This upright holds a furnace's pouring controls at the end of a horizontal steel arm, 50 mm wide and 100 mm high, whose centre is 480 mm above the floor. The control box, 240 x 400 mm, faces away from the furnace with its centre 920 mm above the floor and 31 mm to the side of the arm's centre; it is held by two M8 screws on its upright centre line, 224 mm above and below its middle. An operator may lean on the top with 300 N, nothing else limits the room, and 20 are needed a year.

A flat face for the box and a pocket for the arm both come with a channel: 140 wide, 58 deep, 8 thick and 800 long. That is no stock rolled size, so I saw three S235 flats, one 140 x 8 and two 50 x 8, and weld the narrow ones along the wide one's edges, from outside, so that the pocket stays clear. It reaches from 380 to 1,180 mm above the floor, past both screws and below the arm.

The open side faces the furnace. The arm's end goes in between the flanges, which leave 124 mm, and is welded to the back of the web. One flange is only 6 mm from the arm and no torch gets in there, so the weld runs along the top, the bottom and the other side; with a 4 mm throat, the lean reckoned below puts less than 10 MPa on it.

The web is as thick as the screws' diameter, so the two M8 threads are tapped straight into it, 316 and 764 mm from the foot, and no loose nuts are needed behind.

Leaning on the top gives 300 N x 700 mm on a section modulus of about 13,500 mm³, or 16 MPa.

The model, in build123d:

```python
"""Station post. z counts from its foot, 380 above the floor, and x from the box's side toward the furnace."""

from build123d import *

X = Vector(1, 0, 0)
SIDES = (-1, 1)
MID_Y = 1385  # midway between the pivots on which the furnace tilts
UPRIGHT_D = 140
UPRIGHT_Y = 40
POST_W = 140
POST_D = 58
POST_T = 8
STATION = Vector(2310, 2 * MID_Y - UPRIGHT_Y - UPRIGHT_D / 2, 920)
STATION_POST_Z, STATION_POST_L = 380, 800
BOX_H = 400
BOX_LUG = 24
BOX_SCREWS = [(0, s * (BOX_H / 2 + BOX_LUG)) for s in SIDES]


def aim(at, way, side=None):
    """A place whose z points along way, and whose x points to side."""
    return Location(Plane(origin=at, x_dir=side, z_dir=way))


def boss(at, way, d, length, mode=Mode.ADD):
    with Locations(aim(at, way)):
        Cylinder(d / 2, length, align=(Align.CENTER, Align.CENTER, Align.MIN), mode=mode)


def bore(at, way, d, depth):
    boss(at, way, d, depth, Mode.SUBTRACT)


def rect(u0, v0, u1, v1, mode=Mode.ADD):
    with Locations((u0, v0)):
        Rectangle(u1 - u0, v1 - v0, align=Align.MIN, mode=mode)


def channel(length, w=POST_W, depth=POST_D, t=POST_T):
    """Along z, open toward +x."""
    with BuildPart() as part:
        with BuildSketch():
            rect(0, -w / 2, depth, w / 2)
            rect(t, t - w / 2, depth, w / 2 - t, Mode.SUBTRACT)
        extrude(amount=length)
    return part.part


STATION_THREADS = [Vector(0, 0, STATION.Z - STATION_POST_Z + z) for _, z in BOX_SCREWS]

with BuildPart() as post:
    add(channel(STATION_POST_L))
    for at in STATION_THREADS:
        bore(at, X, 8, POST_T)

result = post.part
```
